The cap closes the dry end of an oil reservoir in a prosthetic knee's damper, carries the spring behind the reservoir's plunger and stops that plunger. Datum is the damper block's lower face, where an M26 x 1 thread runs 8.5 mm deep. The plunger, 23.8 mm wide with a 19.5 mm pocket, must be stopped 7 mm inside that face. The spring is 19 mm in outside diameter, needs its seat 0.5 mm inside the face, and pushes with up to 163 N. Air behind the plunger must breathe, and a 3 mm rod must reach the plunger through the middle during filling. No more than 3 mm may stand out below the block, whose underside is 31 mm across at its narrowest. We need 1,500 each year.

Everything here is round, so the cap is turned from 7075 bar and anodised. The threaded part is 7 mm long and its end face is the plunger's stop: a ring outside the 19.5 mm spring pocket, which meets the matching ring of the plunger.

A flange 30 mm wide and 1.5 mm thick seats on the block. It sets the depth of the stop without measuring and stays within the 31 mm underside. A 2 mm relief next to it lets the thread run home.

The pocket leaves a 2 mm floor for the spring. In its middle a 3.4 mm hole serves both as the vent and as the way for the filling rod. Two 2.5 mm holes, 9 mm apart, take a pin spanner, so no hexagon has to stand out below.

The part in CadQuery (millimetres):

```python
"""End cap."""

import cadquery as cq

END_CAP_D, END_CAP_L, END_CAP_SEAT, END_CAP_PINS, VENT_D, SPRING_POCKET_D = 26, 7, 0.5, 4.5, 3.4, 19.5
GROOVE_W = 2
GROOVE_DEPTH = 0.7
SIDES = (-1, 1)

r = END_CAP_D / 2
cap = (
    cq.Workplane("XZ")
    .polyline([
        (0, -1.5),
        (r + 1.5, -1.5),
        (r + 2, -1),
        (r + 2, 0),
        (r - GROOVE_DEPTH, 0),
        (r - GROOVE_DEPTH, GROOVE_W),
        (r, GROOVE_W),
        (r, END_CAP_L - 0.6),
        (r - 0.6, END_CAP_L),
        (0, END_CAP_L),
    ])
    .close()
    .revolve(360, (0, 0, 0), (0, 1, 0))
)
cap = cq.Workplane("XY", origin=(0, 0, END_CAP_L)).add(cap).cboreHole(VENT_D, SPRING_POCKET_D, END_CAP_L - END_CAP_SEAT) if False else (
    cap.faces(">Z").workplane(origin=(0, 0, 0))
    .cboreHole(VENT_D, SPRING_POCKET_D, END_CAP_L - END_CAP_SEAT)
)
cap = (
    cap.faces("<Z").workplane(origin=(0, 0, 0))
    .pushPoints([(0, side * END_CAP_PINS) for side in SIDES])
    .hole(2.5, 2.5)  # for a pin spanner
)

result = cap
```
